A spray nozzle hangs under each rotor of a crop-spraying drone, and branches knock it. Design the holder between the arm and the nozzle's tube, so that the tube can swing aside and come back.

Datum: the flat pad under the arm, 43.6 mm long and 11.6 mm wide, with the tube's axis at its middle. Two M3 screws enter the pad 16 mm either side of that axis, along the arm. Each has a flanged metal spacer, 5 mm across and 2.5 mm long, under its head. The tube is 16 mm outside; its upper end lies 31 mm below the pad, and a hose leaves it from 61 mm down. The nozzle's tip is 188 mm below the pad. Tube and nozzle weigh about 50 g.

A hose coupling lies close by, so keep within 18 mm of the axis below the first 10 mm. Toward the drone's middle, keep clear of the hose too: it climbs outward at 44° from upright, and its near edge is 10.7 mm from the axis at 61 mm down and 18 mm at 53.5 mm. Pesticide, sun and rinse water are daily. Yearly quantity: 6,000.

A stiff bracket would pass every knock to the arm, so the holder itself is the spring. EPDM stands sun, water and most water-based sprays. It is pressed and cured in one piece.

The tube enters the lower 30 mm. The seat there is 15.2 mm for a 16 mm tube, so the rubber grips by its own stretch, and a flared mouth helps the tube in. It stops against a step 31 mm below the pad.

Above that step the holder is an empty sleeve with walls of about 4.3 mm. This is the part that bends. The outside tapers from about 22.6 to 20.9 mm so that it leaves the mould. Its lower end clears the hose by only 0.3 mm as moulded, so the wall can't be thickened there. Even so the gap is lost once the tube is in: stretched from 15.2 to 16 mm inside, the rubber grows from 20.9 to 21.5 mm outside and touches the hose. The holder must end 2 mm higher, 59 mm below the pad (`HOLDER_END = -82`). The hose is 1.9 mm further out there, and the tube keeps 28 mm of seat.

The flange is 3 mm thick, with ears round both screws. Its round middle is 25 mm across and overhangs the pad by 6.7 mm on both sides, so under a knock across the arm it tips over the pad's edge and the ears stretch as well. The 2.5 mm spacers let the screws tighten on metal and squeeze the rubber by a sixth, which holds the flange without crushing it.

CAD program (CadQuery, mm):

```python
"""Drop holder. A rubber root that yields when the nozzle is knocked; it hangs from z = 0."""

from math import radians, tan
import cadquery as cq

CLAMP_PAD = -23
HOLDER_D, HOLDER_END, HOLDER_FLANGE, HOLDER_SCREW_X = 22, -84, 3, 16
BUSH_D = 5
DROP_D = 16
DROP_SEAT = 15.2
DROP_TOP = -54


def spin(profile):
    """Revolves (radius, z) about z."""
    return cq.Workplane("XZ").polyline(profile).close().revolve(360, (0, 0), (0, 1))


length, seat = CLAMP_PAD - HOLDER_END, CLAMP_PAD - DROP_TOP
top_r = HOLDER_D / 2 + 0.3
end_r = top_r - length * tan(radians(0.8))

flange = (
    cq.Workplane("XY")
    .slot2D(2 * HOLDER_SCREW_X + 11, 14)
    .extrude(-HOLDER_FLANGE)
    .union(cq.Workplane("XY").circle(HOLDER_D / 2 + 1.5).extrude(-HOLDER_FLANGE))
)
root = spin([(0, 0), (top_r, 0), (end_r, -length), (0, -length)])
bore = spin([(0, 0), (DROP_D / 2 - 1, 0), (DROP_D / 2 - 1.5, -seat), (DROP_SEAT / 2, -seat), (DROP_SEAT / 2, 0.8 - length), (DROP_D / 2 + 0.3, -length), (0, -length)])

result = (
    flange.union(root)
    .cut(bore)
    .pushPoints([(side * HOLDER_SCREW_X, 0) for side in (-1, 1)])
    .circle(BUSH_D / 2)
    .cutThruAll()
)
```
